- Closes one flank of a driverless pallet vehicle's base, and covers the battery behind it.
- Datum: x from the rear edge of the front hood, z from the floor, y inward from the frame's flat outer face.
- M6 threads in the frame at (x, z): (18, 60), (18, 288), (233, 85), (1263, 70), (1305, 70), (1263, 318), (1305, 318).
- The rear panel begins at x = 1350. Both neighbouring covers stand 2 mm proud of the frame.
- Battery: from y = 5.5 inward, top at z = 353.
- A service screw is turned from outside by a key at (288, 93.5); the key needs 30 mm.
- The lowered deck carries a pressure-sensitive strip from y = 43 to 73, underside at z = 386. A hand below it must press the strip.
- The deck's outer beams begin at y = 102, underside at z = 400. Keep a finger's width from them.
- Keep at least 30 mm above the floor. Comes off for battery work.
- 40 a year.

This is a long, lightly loaded cover that must lie flush with its neighbours, so I use 2 mm DC01 sheet, laser cut and folded. It lies flat on the frame and runs from 1 mm behind the hood to 2 mm short of the rear panel, 1347 mm in all. The lower edge stays 35 mm above the floor.

At the top, two 45° bends turn the sheet inward over the battery. They form a sloped shoulder and a level ledge at z = 375, which ends at y = 73. The ledge lies under the full width of the deck's safety strip, 11 mm below it, so a hand there is pressed between the strip and a flat face. The bends also stiffen the long upper edge.

Seven holes of 8 mm take M6 screws and leave play for a welded frame. A 30 mm hole lets the service key through, and a plug can close it.

CAD program (CadQuery, mm):

```python
"""Far side panel, where it stands in the vehicle: the brief's datum is at x = 302, y = 418 here, and inward is -y; z is the same."""

import math
import cadquery as cq

CLEAR = {3: 3.4, 4: 4.5, 5: 5.5, 6: 6.6, 8: 9, 10: 11, 12: 13.5}
BEND_R = {2: 2.5, 3: 4, 4: 5}  # inside radius for each sheet thickness
HALF = 420
FLOOR_GAP = 35
SKIN = 2
PANEL_X = 303  # seam between hood and side panel
BASE_TOP = 375
BASE_SHOULDER = 20
BASE_LEDGE = 75  # a finger's width from the deck beams
CORNER_X = 1652
CHEEK_SCREWS = [(320, 60), (320, 288)]
BEAM_SCREWS = [(535, 85), (1565, 70), (1607, 70)]
POST_SCREWS = [(1565, 318), (1607, 318)]
DECK_Z = 400
STAGE = 124  # height of one closed stage of the scissor lift under the deck
TRACK = (80, 40, 8)
TRACK_WHEEL_D = 62.5
TRACK_PLAY = TRACK[0] - 2 * TRACK[2] - TRACK_WHEEL_D
PACKER = (30, 20)  # between the lift's upper wheel tracks and the deck
PIVOT_Z = DECK_Z - PACKER[1] - TRACK[2] - TRACK_WHEEL_D / 2 - 2 * STAGE
TRACK_X, TRACK_Z = 590, PIVOT_Z + TRACK_PLAY / 2  # axis of the service screw, at the middle of the lift's lower track
SERVICE_KEY_HOLE = 30

line = [(HALF, FLOOR_GAP), (HALF, BASE_TOP - BASE_SHOULDER), (HALF - BASE_SHOULDER, BASE_TOP), (HALF - BASE_LEDGE, BASE_TOP)]
setback = SKIN * math.tan(math.radians(45 / 2))  # both bends turn by 45 degrees
inner = [
    (HALF - SKIN, FLOOR_GAP),
    (HALF - SKIN, BASE_TOP - BASE_SHOULDER - setback),
    (HALF - BASE_SHOULDER - setback, BASE_TOP - SKIN),
    (HALF - BASE_LEDGE, BASE_TOP - SKIN),
]
length = CORNER_X - 2 - PANEL_X

panel = cq.Workplane("YZ", origin=(PANEL_X, 0, 0)).polyline(line + inner[::-1]).close().extrude(length)
for points, radius in ((inner, BEND_R[SKIN]), (line, BEND_R[SKIN] + SKIN)):
    for y, z in points[1:-1]:
        bend = cq.selectors.NearestToPointSelector((PANEL_X + length / 2, y, z))
        panel = panel.edges("|X").edges(bend).fillet(radius)

screw_holes = (
    cq.Workplane("XZ")
    .pushPoints(CHEEK_SCREWS + BEAM_SCREWS + POST_SCREWS)
    .circle(CLEAR[6] / 2 + 0.7)
    .extrude(-HALF)
)
service_hole = cq.Workplane("XZ").center(TRACK_X, TRACK_Z).circle(SERVICE_KEY_HOLE / 2).extrude(-HALF)

result = panel.cut(screw_holes).cut(service_hole)
```
